Needed: the upright of a hand-guided lift assist whose arm slews right round on top of it.

Requirements, heights from the tube's lower end:
- It stands welded on a 400 mm square flange, whose M20 bolts lie on a 320 mm square and need room for a spanner.
- A round crown plate, 240 mm across, is welded on at 1,685 mm.
- The rated load bends it with 3.3 kN m from any direction; a snagged hook makes that 4.6 kN m.
- The top may tilt 2 mrad at rated load, since each milliradian lowers the hook by 3 mm.
- On the back, a mains isolator is centred at 1,100 mm. It has two M6 screws 150 mm apart, one above the other. A 7 mm lead enters behind it and rises inside to the top.
- An M5 earth screw is needed near the isolator, which is 90 mm wide and 130 high.
- Indoor use, 120 a year.

The arm slews all round, so the section should be equally stiff both ways, and the isolator wants a flat face. Square tube gives both and carries the lead inside. I take S355, 150 × 150 × 10 mm, sawn to 1,685 mm.

Tilt sets the size. With I = 17.5 × 10⁶ mm⁴, 3.3 × 10⁶ × 1,685 / (210,000 × 17.5 × 10⁶) = 1.5 mrad. A 120 × 8 tube would tilt about 3.7 mrad. Stress is only about 26 MPa at the snag load, with the arm over a corner.

The rounded corners reach 100 mm from the axis, which leaves 20 mm of crown plate outside them for the weld. Below, the bolts stay well clear.

The back gets four holes: 20 mm for the lead at 1,100 mm, M6 threads 75 mm above and below it, and M5 for earth, 35 mm to the side and 100 mm up, clear of the isolator.

CAD program (build123d, mm):

```python
"""Column tube."""

from build123d import *

COLUMN_W, COLUMN_WALL, COLUMN_R, COLUMN_L = 150, 10, 15, 1685
ISOLATOR_Z, ISOLATOR_PITCH, MAINS_HOLE, COLUMN_EARTH = 1100, 150, 20, (35, 100)  # up the column's back
DOWN = (Align.CENTER, Align.CENTER, Align.MAX)


def facing(x, y, z, way):
    """A place whose z points along way."""
    return Plane(origin=(x, y, z), z_dir=way).location


def box_section(width, height, wall, radius):
    with BuildSketch() as section:
        RectangleRounded(width, height, radius)
        RectangleRounded(width - 2 * wall, height - 2 * wall, radius - wall, mode=Mode.SUBTRACT)
    return section.sketch


with BuildPart() as tube:
    extrude(box_section(COLUMN_W, COLUMN_W, COLUMN_WALL, COLUMN_R), COLUMN_L)
    for (x, rise), d in (((0, 0), MAINS_HOLE), ((0, -ISOLATOR_PITCH / 2), 6), ((0, ISOLATOR_PITCH / 2), 6), (COLUMN_EARTH, 5)):
        with Locations(facing(x, COLUMN_W / 2, ISOLATOR_Z + rise, (0, 1, 0))):
            Cylinder(d / 2, COLUMN_WALL, align=DOWN, mode=Mode.SUBTRACT)

result = tube.part
```
